- Sweeps dirt off pool floors and walls toward a cleaner's inlet. It is the wearing part of a roller and must be renewable without a new core.
- Datum: the cleaner's middle plane, along the roller's axis, which lies 46.9 mm above the floor.
- Core: a smooth PVC tube, Ø50, from 2.2 to 118 mm. A flange of Ø47.5 closes its inner end. The sleeve goes on over that end.
- The outer flange, at 118 mm, has four driving dogs at 90°. They are 4 mm wide, reach 4 mm inward, and stand from radius 25.2 to 27.5.
- A second roller begins just past the middle plane.
- The hull is 52 mm above the axis.
- 100 rpm, both ways; 1.8 N m if jammed.
- Tiles, liner, sand, chlorine. 40,000 a year, two per cleaner.

It has to be soft enough to wipe a liner and to stretch over its core, so I mould it in TPE. Four slides form the fins, which bend out of them as the mould opens.

The fins are moulded to radius 48, and the sleeve's stretch on its core carries their tips out to 48.5 at the ends and 49 in the middle. With the axis at 46.9 mm each presses 1.6 to 2.1 mm into the floor as it passes, and clears the hull by 3 mm. There are 16, tapering from 2.4 to 1.6 mm, and slits cut each into five fingers, so that they follow tiles and joints singly.

The bore is Ø48.8 at the ends and narrows to Ø47.8 in the middle. On a Ø50 tube that stretches the sleeve by 2.5 to 4.7%, enough to hold it and still let it be pulled off.

I don't trust friction with a jammed roller. Notches take the four dogs, each of which then carries about 17 N. Both ends have notches, so the sleeve fits either way round. It is 117.4 mm long and ends 0.6 mm short of the middle plane.

CAD program (CadQuery, mm):

```python
"""Brush sleeve."""

from math import radians, tan
import cadquery as cq

DRAFT = 0.6
ROLLER_END = 118
SLEEVE_D = 55
FINS = 16
FIN_ROOT = 2.4
FIN_TIP = 1.6
FIN_SLIT = 1.2
FIN_R = 48  # as moulded; on the tube the tips stand 0.5 to 1 farther out
FINGERS = 5  # into which each fin of a sleeve is slit
SLEEVE_L = ROLLER_END - FIN_SLIT / 2
SLEEVE_BORE = 48.8
DOGS, DOG_W, DOG_L = 4, 4, 4  # they stand on the end plug's flange and drive the sleeve by its notches


def lean(depth, draft=DRAFT):
    """How far a drafted wall comes in over this depth."""
    return abs(depth) * tan(radians(draft))


def turned(points):
    """A section of (radius, z) revolved about z."""
    return cq.Workplane("XZ").polyline(points).close().revolve(360, (0, 0, 0), (0, 1, 0))


def notches(play, z, reach):
    """The sleeve's notches for the dogs of an end plug, each between two fins."""
    foot = SLEEVE_BORE / 2 - 0.5
    return (
        cq.Workplane("XY", origin=(0, 0, z))
        .polarArray((foot + reach) / 2, 180 / FINS, 360, DOGS)
        .rect(reach - foot, DOG_W + 2 * play)
        .extrude(-(DOG_L + play), taper=2)
    )


def make_brush_sleeve():
    """It is alike at both ends, and is stretched on the tube by 2.5 % there and by 4.7 % in the middle, to which its bore narrows. Its z runs along the axis from its own middle, which lies 59.3 mm from the cleaner's middle plane."""
    half, root, bore = SLEEVE_L / 2, SLEEVE_D / 2, SLEEVE_BORE / 2
    fin = (
        cq.Workplane("XY", origin=(0, 0, -half))
        .polyline([(root - 1, -FIN_ROOT / 2), (FIN_R, -FIN_TIP / 2), (FIN_R, FIN_TIP / 2), (root - 1, FIN_ROOT / 2)])
        .close()
        .extrude(SLEEVE_L)
    )
    slits = [(k - FINGERS / 2) * ROLLER_END / FINGERS for k in range(1, FINGERS)]
    flare = FIN_SLIT / 2 + lean(FIN_R - root)

    sleeve = turned([(bore - lean(half, 0.5), 0), (bore, -half), (root, -half), (root, half), (bore, half)])
    for k in range(FINS):
        sleeve = sleeve.union(fin.rotate((0, 0, 0), (0, 0, 1), k * 360 / FINS))
    for z in slits:
        sleeve = sleeve.cut(
            turned([(root + 1, z - FIN_SLIT / 2), (FIN_R + 1, z - flare), (FIN_R + 1, z + flare), (root + 1, z + FIN_SLIT / 2)])
        )
    end = notches(0.1, half, root + 1)
    return sleeve.cut(end).cut(end.mirror("XY"))


result = make_brush_sleeve()
```
